A tape cartridge parks its leader pin upright, with each head in a shallow seat. Your part holds one head there with at least 0.5 N, and lets it out and back in. Two per cartridge: two million a year.

Datum: the axis of a Ø2 mm peg on the case floor, which holds your part; +x towards the way out, +y towards the front wall; mm. The floor's bed and the peg's head leave 0.6 of height.

- Pin head: Ø3, centre (18,−0.7). It leaves along +x and returns the same way. The seat stops it towards −x and −y.
- Seat wall: x 15.2 to 17.7, up to y 1.7, its front outer corner cut off from (17.1,1.7) to (17.7,1.2). Pass in front of it.
- Backing rib: x 4.1 to 5.3, face at y 2.5, facing −y.
- Room: x −2 to 23, y −2 to 3.5.

Humidity 10 to 80%; the force must last for years.

With 0.6 mm of height and a force to keep for years, this is a job for one round wire: stainless spring steel 301, 0.6 mm thick, bent in a single plane on a wire former.

An eye wraps 230° round the peg. The wire then runs to the rib, which backs it at the knee, and on as a straight arm in front of the seat wall. At the wall's end it turns in by 40°. This ramp bears on the head's front outer side and pushes it into both closed sides of the seat.

The last leg turns out by 75° as a lead-in, so a returning head lifts the arm by itself. On the way out the head lifts it by about 0.8 mm.

The knee is formed 3° further than it sits. Over some 13.7 mm of arm that is 0.7 mm of deflection, or roughly 0.7 N; to be tested.

The model, in FreeCAD:

```python
"""Pin spring."""

import math

import FreeCAD as App
import Part
from FreeCAD import Vector

PEG_D = 2
WIRE_D = 0.6
EYE_R, TAIL_L, TAIL_ANGLE = (PEG_D + WIRE_D + 0.1) / 2, 1.2, -30
WIRE_BENDS = [(TAIL_L, -50, EYE_R), (0.1, -180, EYE_R), (5, -10, 2), (11.9, -40, 1.2), (2.1, 75, 1.2), (2, 0, 0)]  # feed, angle, radius


def polar(point, distance, angle):
    """The point at a distance and an angle in degrees from another."""
    a = math.radians(angle)
    return point + Vector(distance * math.cos(a), distance * math.sin(a), 0)


def wire_path():
    """The pin spring's centre line about its peg: tail, eye, knee, arm, ramp and lead-in."""
    point, heading = polar(polar(Vector(0, 0, 0), EYE_R, TAIL_ANGLE), TAIL_L, TAIL_ANGLE + 90), TAIL_ANGLE - 90
    edges = []
    for feed, angle, radius in WIRE_BENDS:
        start, point = point, polar(point, feed, heading)
        edges.append(Part.LineSegment(start, point).toShape())
        if angle:
            turn = math.radians(abs(angle))
            middle = polar(point, 2 * radius * math.sin(turn / 4), heading + angle / 4)
            start, point = point, polar(point, 2 * radius * math.sin(turn / 2), heading + angle / 2)
            edges.append(Part.Arc(start, middle, point).toShape())
            heading += angle
    return Part.Wire(edges)


# Presses a head of the leader pin into its seat
path = wire_path()
tail = path.Edges[0]
profile = Part.Wire(
    Part.makeCircle(WIRE_D / 2, tail.valueAt(tail.FirstParameter), tail.tangentAt(tail.FirstParameter))
)
result = path.makePipeShell([profile], True, False, 1)
Part.show(result)
```
